When a motor's holding brake closes, springs press a lined disc with 600 N against this fixed plate, which takes half of the 15.6 Nm. The lining rubs between 55.3 and 74 mm in diameter and wants a dry, flat metal face. The disc's 55 mm boss turns inside the plate and reaches 3 mm past its rubbing face. Three posts, 8 mm across, carry the plate on an 85 mm circle at 90, 210 and 330 degrees, each with an M4 screw. On the same circle, at 30, 150 and 270 degrees, M5 screws with 8.5 mm heads must pass the plate during assembly. A plastic cable guide is fixed to the front by two M3 screws, on that circle at 62 and 111 degrees, and curves round part of the plate's edge at 96.4 mm diameter. Build rate is 12,000 a year.

Mild steel S235 gives the lining its dry metal face. The plate is blanked from 4 mm strip and ground on both sides to 3.8 mm, which makes the rubbing face flat and square to the posts.

The bore is 56.5 mm, so the turning boss has 0.75 mm all round; the lining overhangs the edge by 0.6 mm. The outside is 95 mm, inside the cable guide.

Three open notches, 11 mm wide, let the M5 heads and their key through with the brake already built. From the plate, each post takes 200 N of spring force, and 7.8 Nm / 0.0425 m / 3 = 61 N sideways, which the clamped M4 joint holds by friction. Its holes can therefore be plain 4.5 mm clearance. The two M3 holes for the guide are tapped in the plate itself, which saves nuts.

The model, in CadQuery:

```python
"""Brake plate."""

import math
import cadquery as cq

CLEAR = {2: 2.2, 2.5: 2.9, 3: 3.4, 4: 4.5, 5: 5.5, 6: 6.6}


def polar(radius, angle):
    return radius * math.cos(math.radians(angle)), radius * math.sin(math.radians(angle))


def circle_of(pcd, count, start=0):
    return [polar(pcd / 2, start + 360 * k / count) for k in range(count)]


BRAKE_D = 96
BRAKE_PCD = 85
FIRST_MOUNT, FIRST_POST = 30, 90
BRAKE_MOUNTS = circle_of(BRAKE_PCD, 3, FIRST_MOUNT)
BRAKE_POSTS = circle_of(BRAKE_PCD, 3, FIRST_POST)
BRAKE_PLATE_T = 3.8
PLATE_BORE = 56.5
HEAD_NOTCH_W = 11
TROUGH_SCREWS = [polar(BRAKE_PCD / 2, angle) for angle in (62, 111)]


def on_rim(edge):
    c = edge.Center()
    return abs(math.hypot(c.x, c.y) - (BRAKE_D - 1) / 2) < 1e-4 and abs(c.y) > 1


def notched_disc(bore):
    """A brake plate, notched clear of the mounting screws' heads."""
    notches = (
        cq.Workplane("XY")
        .polarArray(BRAKE_PCD / 2 + HEAD_NOTCH_W / 2, FIRST_MOUNT, 360, len(BRAKE_MOUNTS))
        .slot2D(2 * HEAD_NOTCH_W, HEAD_NOTCH_W)
        .extrude(BRAKE_PLATE_T)
    )
    return (
        cq.Workplane("XY")
        .circle((BRAKE_D - 1) / 2)
        .circle(bore / 2)
        .extrude(BRAKE_PLATE_T)
        .cut(notches)
        .edges("|Z")
        .filter(on_rim)
        .fillet(1.5)
    )


plate = (
    notched_disc(PLATE_BORE)
    .faces(">Z")
    .workplane(origin=(0, 0, 0))
    .pushPoints(BRAKE_POSTS)
    .hole(CLEAR[4])
    .faces(">Z")
    .workplane(origin=(0, 0, 0))
    .pushPoints(TROUGH_SCREWS)
    .hole(3)
)

result = plate
```
